A plate is needed to join a rail slide, an upright post and a drive belt, so that the belt carries a wafer coater's nozzle arm 272 mm to and fro. From the middle of the slide's top, which has four M3 threads 4 mm deep on a 25 mm square, the post (46 × 10 mm in plan, with two M4 threads 10 mm deep in its foot, 28 mm apart on its long centre line) stands centred 23 mm in front, and the belt, 9 mm wide, runs 35 mm behind with its smooth back 8 mm up. At the left end of travel a motor pulley's axis is 47 mm to the left; at the right end an idler 23 mm across stands with its axis 17 mm to the right, in the belt's line. Buffers 15 mm across, 24 mm in front, stop the plate when their centres are 30.5 mm from its middle; the belt pulls with up to 43 N. Yearly need: 200.

The idler decides the outline. At the right end of travel a full-width plate would run into it, so behind the slide only a tongue continues, on the motor's side. It ends 3.5 mm left of the middle and stays 9 mm clear of the idler's flange.

The tongue is 19.5 mm wide. The belt's 43 N acts 17 mm from its root, and 731 / 507 gives 1.4 N/mm², so it hardly bends. Its inner corner is rounded to 7 mm. Two M3 threads beside the belt take a clamp.

The plate is 8 mm thick, which brings its top level with the belt's back, and the belt lies flat on it to be clamped. The slide's screw heads are sunk 3.5 mm, so M3 × 8 screws go 3.5 mm into the 4 mm threads. The post is screwed from below, in front of the slide. At 46 mm wide, the plate's flanks meet the buffers where the travel should end. I mill it from aluminium, to keep the moving mass low.

CAD program (FreeCAD, mm):

```python
"""Nozzle carriage. The middle of the slide's top lies at x = 0, y = 0, z = 39; +y points to the back, toward the belt."""

import FreeCAD as App
import Part
from FreeCAD import Vector

UP = Vector(0, 0, 1)
DOWN = Vector(0, 0, -1)


def grid(xs, ys, zs):
    """Every point that the three coordinates, or lists of coordinates, give."""
    xs, ys, zs = (v if isinstance(v, (tuple, list)) else (v,) for v in (xs, ys, zs))
    return [Vector(x, y, z) for x in xs for y in ys for z in zs]


def pair(half, centre=0):
    return (centre - half, centre + half)


CLEAR = {2: 2.2, 3: 3.4, 4: 4.5, 5: 5.5, 6: 6.6}
COUNTERBORE = {2: 4, 3: 6.5, 4: 8, 5: 10, 6: 11}
SINK = {3: 3.5, 4: 4.5, 5: 5.5, 6: 6.5}  # its depth
FLOOR = 5  # height of the underside of the machine's base plate
BASE_T = 10
BASE_TOP = FLOOR + BASE_T
BED_T = 8
BED_TOP = BASE_TOP + BED_T
BLOCK_H = 16
BLOCK_HOLES = 25
TOWER_W = 46
BELT_Y = 35  # behind the rail
CARRIAGE_Z, CARRIAGE_T = BED_TOP + BLOCK_H, 8
CARRIAGE_TOP = CARRIAGE_Z + CARRIAGE_T
CLAMP_X = 13.5
CLAMP_W = 20
CLAMP_SCREW = 8.5
LIFT_POST_T = 10
LIFT_POST_Y = pair(LIFT_POST_T / 2, -23)
LIFT_POST_SCREWS = grid(pair(14), sum(LIFT_POST_Y) / 2, CARRIAGE_Z)


def holes(d, points, way, depth):
    return [Part.makeCylinder(d / 2, depth, p, way) for p in points]


def counterbores(thread, points, way, depth):
    return holes(CLEAR[thread], points, way, depth) + holes(COUNTERBORE[thread], points, way, SINK[thread])


def square(pitch, z, y=0):
    return grid(pair(pitch / 2), pair(pitch / 2, y), z)


side = -1

half, tongue = TOWER_W / 2, CLAMP_X - CLAMP_W / 2
corners = [(-half, LIFT_POST_Y[0]), (half, LIFT_POST_Y[0]), (half, BELT_Y + 12), (tongue, BELT_Y + 12), (tongue, 18), (-half, 18)]
points = [Vector(side * x, y, CARRIAGE_Z) for x, y in corners[::side]]
plate = Part.Face(Part.makePolygon(points + points[:1])).extrude(UP * CARRIAGE_T)

# the inner corner beside the tongue
inner = Vector(side * tongue, 18, CARRIAGE_Z + CARRIAGE_T / 2)
plate = plate.makeFillet(7, [e for e in plate.Edges if e.CenterOfMass.distanceToPoint(inner) < 0.01])

cutters = counterbores(3, square(BLOCK_HOLES, CARRIAGE_TOP), DOWN, CARRIAGE_T)
cutters += counterbores(4, LIFT_POST_SCREWS, UP, CARRIAGE_T)
cutters += holes(3, grid(side * CLAMP_X, pair(CLAMP_SCREW, BELT_Y), CARRIAGE_Z), UP, CARRIAGE_T)
plate = plate.cut(cutters).removeSplitter()

result = plate
Part.show(result)
```
